A pallet truck's lifting deck rests on crank arms through small lugs, four under each of its saddles, and 4,800 lugs are needed a year. Each crank eye is 12 mm thick and turns on a 15.97 mm pin between two lugs that stand 14 mm apart. The pin's axis lies 38 mm below the saddle, a flat plate 36 mm long in the direction of the leg. With the load to one side, a lug takes up to 3.1 kN, mostly pushing down on the pin. The crank swings 30 degrees either side of level, and its 32 mm tube runs past the lugs, 50 mm from the pin's axis. The deck's screw pitch and the cranks' pitch can differ by up to 0.2 mm.

With 4,800 a year and a flat shape, this is a laser job: 8 mm S355, welded by its top edge to the saddle.

The eye has a radius of 14 mm round the pin, and the sides widen to 32 mm at the saddle. That leaves 2 mm at each end of the 36 mm saddle for the weld to turn round. The crank's tube stays about 12 mm away with the deck down.

The pin presses with 3,100/(15.97 x 8) = 24 MPa, which is low for a joint where the pin turns in the crank's eye and not here. So the lug needs no bush.

The hole is 16.25 mm, drilled in line through all four lugs of a saddle after welding. Its 0.28 mm of play takes up the difference between deck and crank pitch, so nothing binds.

The model, in CadQuery:

```python
"""Saddle lug. Its origin is its pin. The play in the hole takes up what the deck's pitch differs from the cranks'."""

import math
import cadquery as cq

FORK_TOP = 92
DECK_T = 5
DECK_UNDER = FORK_TOP - DECK_T
CRANK_Z, CRANK_SWING = 62, 30
LIFT_ARM = 50
LIFT_EYE_R = 14
PIN_HOLE = 16.25
CHEEK_T = 8
SADDLE_T = 12
LUG_W = 32


def polar(reach, degrees):
    return reach * math.cos(math.radians(degrees)), reach * math.sin(math.radians(degrees))


LIFT_EYE = polar(LIFT_ARM, -CRANK_SWING)
LUG_H = DECK_UNDER - SADDLE_T - (CRANK_Z + LIFT_EYE[1])

lug = (
    cq.Workplane("YZ")
    .moveTo(-LIFT_EYE_R, 0)
    .threePointArc((0, -LIFT_EYE_R), (LIFT_EYE_R, 0))
    .lineTo(LUG_W / 2, LUG_H)
    .lineTo(-LUG_W / 2, LUG_H)
    .close()
    .moveTo(0, 0)
    .circle(PIN_HOLE / 2)
    .extrude(CHEEK_T / 2, both=True)
)

result = lug
```
